The hollow input shaft of a robot's elbow reducer needs a spur gear, driven by a motor at its side. Cables pass through the middle of the shaft.

Interfaces, with the shaft's flange face as zero and distances counted away from the reducer:

- Flange 68 mm in diameter; spigot 44 mm in diameter and 4 mm high; six M5 threads on a 57 mm circle.
- Pinion: module 1.5, 20 teeth, 20° pressure angle, from −1 to 13 mm. Centre distance 60 mm, which may close by 0.15 mm. Its teeth are thinned by 0.075 mm.
- The gear room is 158 mm in diameter, and its wall stands at 16 mm.

Duty: 28 N m peak at the gear, reversing, up to 1,500 rpm, in grease. 800 a year.

With the pinion given, the centre distance asks for 60 teeth. I make the gear 12 mm wide, inside the pinion's 14 mm.

The tooth force is 28/0.045 = 620 N. On the small pinion that means about 885 MPa at the flanks with a load factor of 1.5, above the 700 or so that quenched and tempered steel stands. So the gear is 16MnCr5, carburised.

The 44 mm bore centres it on the spigot and is ground after hardening, because it sets how true the teeth run. A 70 mm recess leaves a 6 mm web with six 5.5 mm holes. The M5 cap heads end at 11 mm, within the gear's width and clear of the wall. About 8 mm of rim remains under the teeth.

The teeth are thinned by 0.075 mm for the closing centres. Turning, drilling and finish-hobbing come before the furnace, and no tooth grinding is needed.

The part in CadQuery (millimetres):

```python
"""J3 centre gear."""

import math
import cadquery as cq

CLEAR = 5.5  # M5
BREAK = 0.4  # chamfer of turned edges


def polar(r, angle):
    return r * math.cos(math.radians(angle)), r * math.sin(math.radians(angle))


BACKLASH = 0.05  # of the module, on each gear: the teeth bind only once the centres have closed by 0.2; the elbow loses 0.3 minutes of arc
MODULE, COUNT = 1.5, 60
WIDTH = 12
BORE, RECESS, FLOOR = 44, 70, 6
SCREWS, SCREW_CIRCLE = 6, 57

tip = MODULE * (COUNT + 2) / 2
root = tip - 2.25 * MODULE
middle = 0.55 * root + 0.45 * tip


def half_angle(r):
    pitch, pressure = MODULE * COUNT / 2, math.radians(20)
    roll = math.acos(pitch * math.cos(pressure) / r)
    return math.degrees((math.pi * MODULE / 2 - BACKLASH * MODULE) / (2 * pitch) + math.tan(pressure) - pressure - math.tan(roll) + roll)


def toothed():
    """Involute spur teeth of 20 degrees, the first on +x."""
    outline = cq.Workplane("XY")
    for k in range(COUNT):
        spot = lambda r, side: polar(r, 360 * k / COUNT + side * half_angle(r))
        start = spot(root, -1)
        outline = outline.lineTo(*start) if k else outline.moveTo(*start)
        outline = (
            outline.threePointArc(spot(middle, -1), spot(tip, -1))
            .lineTo(*spot(tip, 1))
            .threePointArc(spot(middle, 1), spot(root, 1))
        )
    return outline.close().extrude(WIDTH)


# The turned blank stands proud of the teeth; its end chamfers break their tips
proud = 0.5
rim, slope = tip + proud, BREAK + proud
blank = (
    cq.Workplane("XZ")
    .polyline([
        (tip - BREAK, 0),
        (rim, slope),
        (rim, WIDTH - slope),
        (tip - BREAK, WIDTH),
        (RECESS / 2 + BREAK, WIDTH),
        (RECESS / 2, WIDTH - BREAK),
        (RECESS / 2, FLOOR),
        (BORE / 2 + BREAK, FLOOR),
        (BORE / 2, FLOOR - BREAK),
        (BORE / 2, BREAK),
        (BORE / 2 + BREAK, 0),
    ])
    .close()
    .revolve(360, (0, 0), (0, 1))
)

# Screw holes
screw_holes = (
    cq.Workplane("XY")
    .polarArray(SCREW_CIRCLE / 2, 0, 360, SCREWS)
    .circle(CLEAR / 2)
    .extrude(WIDTH)
)

result = toothed().intersect(blank).cut(screw_holes)
```
